We need a soft stop for the end of an air piston's stroke, 1,500 a year. It rides on the piston, in a round well 26 mm across, and surrounds a ground rod of 13.93 mm. The well's floor meets the rod and the wall in radii of 0.38 mm. It must stay on the rod without other help.

Take the well's floor as zero. At the end of the stroke a flat boss, 24 mm across with a 14.6 mm opening, should first touch the stop at 2.0 mm. Metal meets metal at 1.5 mm.

The piston arrives at about 100 mm/s and then pushes with 290 N at 2 bar, up to 1,160 N at 8 bar. To return, air must get between the stop and both faces at once. The air is filtered, there is some grease, and the temperature is 5 to 60 °C.

The first touch fixes the thickness at 2 mm, and only 0.5 mm of squeeze is allowed before metal meets. That calls for a hard rubber: NBR of 80 Shore A, which also stands the grease. I expect it to give somewhat more than 0.2 mm at 2 bar, to be tested.

The washer is pressed in a two-part mould that opens along its axis. Its 13.4 mm hole stretches by 4% over the rod, and this holds it in place. The outside is 23 mm, which leaves about 1.3 mm all round, once stretched, for the rubber to bulge. When metal meets metal, the well has room for about 570 mm³ between rod and wall, up to the boss's face, and the washer has about 490 mm³. With a 25 mm outside it would have about 630 mm³ and only 0.3 mm all round. It would then bulge against the wall and keep air from its lower face. Both edges of the hole have a 0.4 mm chamfer, as a square edge would foul the 0.38 mm radius at the rod's foot.

A plain washer would seal against the boss and keep air off part of the piston. Each face therefore has two grooves right across it, 0.8 mm deep, which make four radial air paths. The grooves of the two faces alternate, so no two lie back to back and thin the washer. Their sloping sides release from the mould. Grooves of 0.5 mm would be only as deep as the squeeze allowed, and shut when metal meets metal. At 0.8 mm, 0.3 mm is left, less what the rubber bulges into them. A 25 mm washer would give about 0.2 mm at 2 bar, and so 0.5 mm at about 5 bar. This one is softer, as it bears on about a tenth less of the boss and bulges more freely, so metal could meet metal below 5 bar. Whether air gets to both faces at 8 bar is to be tested.

CAD program (build123d, mm):

```python
"""Bumper. Its z = 0 is at half its thickness, 1 mm above the well's floor.

BOSS_Z and PISTON_Z are heights above the base of the cylinder's body, with the piston at the start of its stroke.
"""

from build123d import *

PISTON_STROKE = 8
BOSS_Z = 18.5
PISTON_Z = 8
PISTON_T = 5.5
WELL_DEPTH = 5
BUMPER_D, BUMPER_ID = 23, 13.4  # stretched by 4% over the rod; the outside leaves room to bulge
HOLE_CHAMFER = 0.4  # clears the 0.38 mm radius at the rod's foot
BUMPER_T = BOSS_Z - (PISTON_Z + PISTON_T - WELL_DEPTH + PISTON_STROKE)
VENTS, VENT_W, VENT_FLOOR, VENT_DEPTH = 4, 2.4, 1.2, 0.8  # radial air grooves in each face, deeper than the 0.5 mm squeeze

with BuildPart() as bumper:
    with BuildSketch():
        Circle(BUMPER_D / 2)
        Circle(BUMPER_ID / 2, mode=Mode.SUBTRACT)
    extrude(amount=BUMPER_T / 2, both=True)
    mouths = [face.inner_wires()[0].edge() for face in bumper.faces().filter_by(Axis.Z)]
    chamfer(mouths, HOLE_CHAMFER)
    for k in range(VENTS):  # each cut runs right across; those of the two faces alternate
        side = 1 if k % 2 else -1
        with BuildSketch(Plane.XZ.rotated((0, 0, k * 180 / VENTS))):
            face, floor = side * BUMPER_T / 2, side * (BUMPER_T / 2 - VENT_DEPTH)
            Polygon((-VENT_W / 2, face), (-VENT_FLOOR / 2, floor), (VENT_FLOOR / 2, floor), (VENT_W / 2, face), align=None)
        extrude(amount=BUMPER_D, both=True, mode=Mode.SUBTRACT)

result = bumper.part
```
